On a router head, this part carries the cutting spindle up and down between two guide rails. Datum: x from the tool's centre line, z upward from the part's middle height. The spindle is in front, the rails behind.

- Rail supports, left and right, have M6 threads at x ±59, z −84, −36, 12 and 60. The right one has 4 mm dowel holes at z −96 and 72.
- Bearing blocks leave free width to x ±72.
- The spindle is 58 wide, with M6 threads in its back at x ±19, z −88 and 90. It must go back upright after a change.
- A drive arm bolts to the front with M6 at x −60 and −40, z −8 and −20.
- A guide bolts to the front with M5 at x ±38, z −71 and −49. It covers the lowest support screws.
- The cutter, at z −164, sees 250 N sideways. A head 5 kg heavier may follow.

200 a year.

Everything on the head meets here, so flatness and hole position matter more than weight. The plate is milled from 6061 flat bar, 134 × 206 × 12, and anodised with its threads and dowel holes masked.

Its half-width of 67 leaves 5 to each bearing block. The support screws go in from the front, with heads sunk 6.5 so that the guide can lie over them. The spindle screws go in from the back, because the spindle's threads face that way. In 12 mm this leaves 5.5 under each head, and gives the arm's M6 threads full depth.

A 250 N cut pulls the lower spindle screws with 250 × 254 / 178 ≈ 360 N, which is small for two M6.

Two pressed dowels fix the right support; the left one can settle to it. Two more, at x 31 and z −30 and 80, stand beside the spindle. It is pushed against them, and so returns upright.

CAD program (CadQuery, mm):

```python
"""Slide plate. y runs forward from the axes of the guide rails, so the plate's rear face lies at y 6.
Four screws take the spindle; any other head needs a clamp of its own on them."""

import math
import cadquery as cq

HOUSING_LENGTH = 70
CAP_T = 10
BUFFER_T = 6
OVERTRAVEL = 4
HOME = HOUSING_LENGTH + CAP_T + BUFFER_T + OVERTRAVEL  # from the drive motor's flange down to the drive arm, at the top of its working travel
Z_FROM_HOME = 13
CARRIAGE_Z = 1230
Z_RAIL_X = 77
SLIDE_Z, SLIDE_LENGTH, SLIDE_HALF, SLIDE_T = 1209, 206, 67, 12
SUPPORT_MID = -12
SUPPORT_T = 12
SUPPORT_SCREW_X = 18
SUPPORT_PITCH, SUPPORT_DOWEL_Z = 48, 84
SUPPORT_SCREW_Z = [(k - 1.5) * SUPPORT_PITCH for k in range(4)]
SLIDE_REAR = SUPPORT_T / 2
SLIDE_FRONT = SLIDE_REAR + SLIDE_T
SPINDLE, SPINDLE_Z, SPINDLE_SCREW_X, SPINDLE_SCREW_Z = 58, (-96, 134), 19, (-88, 90)  # with the slide down, the lower screws come out under the plate that holds the bearing blocks
REGISTER_Z = (-30, 80)  # the spindle is pushed against two dowels at its side
Z_ARM_SCREW_X = (-60, -40)
Z_ARM_SCREW_Z = (-6, -18)
Z_ARM_TOP = CARRIAGE_Z + CAP_T + HOUSING_LENGTH - HOME - Z_FROM_HOME - SLIDE_Z
PORT_PLATE_T = 6
GUIDE_Z = SPINDLE_Z[0] + PORT_PLATE_T
GUIDE_SCREW_X, GUIDE_SCREW_Z = 38, (19, 41)
CLEAR = {3: 3.4, 4: 4.5, 5: 5.5, 6: 6.6, 8: 9}
COUNTERBORE = {4: 7.5, 5: 9.5, 6: 11}
DOWEL = (4, 16)
TIGHT, REAMED_OFF = -0.01, 0.2
BOTH = (-1, 1)

# hole centres: (z, x) on the front face, (x, z) on the rear face
SLIDE_SUPPORT_SCREWS = [(SUPPORT_MID + z, side * (Z_RAIL_X - SUPPORT_SCREW_X)) for side in BOTH for z in SUPPORT_SCREW_Z]
SLIDE_DOWELS = [(Z_RAIL_X - SUPPORT_SCREW_X, SUPPORT_MID + end * SUPPORT_DOWEL_Z) for end in BOTH]
SLIDE_SPINDLE_SCREWS = [(side * SPINDLE_SCREW_X, z) for side in BOTH for z in SPINDLE_SCREW_Z]
Z_ARM_SCREWS = [(x, Z_ARM_TOP + z) for x in Z_ARM_SCREW_X for z in Z_ARM_SCREW_Z]
GUIDE_SCREWS = [(side * GUIDE_SCREW_X, GUIDE_Z + z) for side in BOTH for z in GUIDE_SCREW_Z]

front = cq.Workplane("ZX", origin=(0, SLIDE_FRONT, 0))
rear = cq.Workplane("XZ", origin=(0, SLIDE_REAR, 0))

plate = (
    cq.Workplane("XY", origin=(0, SLIDE_REAR, 0))
    .box(2 * SLIDE_HALF, SLIDE_T, SLIDE_LENGTH, centered=(True, False, True))
    .copyWorkplane(front)
    .pushPoints(SLIDE_SUPPORT_SCREWS)
    .cboreHole(CLEAR[6], COUNTERBORE[6], 6.5)
    .copyWorkplane(rear)
    .pushPoints(SLIDE_SPINDLE_SCREWS)
    .cboreHole(CLEAR[6], COUNTERBORE[6], 6.5)
    .copyWorkplane(rear)
    .pushPoints(SLIDE_DOWELS)
    .hole(DOWEL[0] + TIGHT)
    .copyWorkplane(rear)
    .pushPoints(Z_ARM_SCREWS)
    .hole(6)
    .copyWorkplane(rear)
    .pushPoints(GUIDE_SCREWS)
    .hole(5)
)

# blind dowel holes: reamed, with the drilled core and its point below
r = (DOWEL[0] + TIGHT) / 2
core = round(2 * r - REAMED_OFF, 1) / 2
depth = DOWEL[1] / 2 + 1
drilled = depth + 0.5
register = (
    cq.Workplane("XY")
    .polyline([
        (0, 1.5), (r, 1.5), (r, -depth), (core, -depth), (core, -drilled),
        (0, -drilled - core / math.tan(math.radians(59))),
    ])
    .close()
    .revolve(360, (0, 0, 0), (0, 1, 0))
)
for z in REGISTER_Z:
    plate = plate.cut(register.translate(((SPINDLE + DOWEL[0]) / 2, SLIDE_FRONT, z)))

result = plate
```
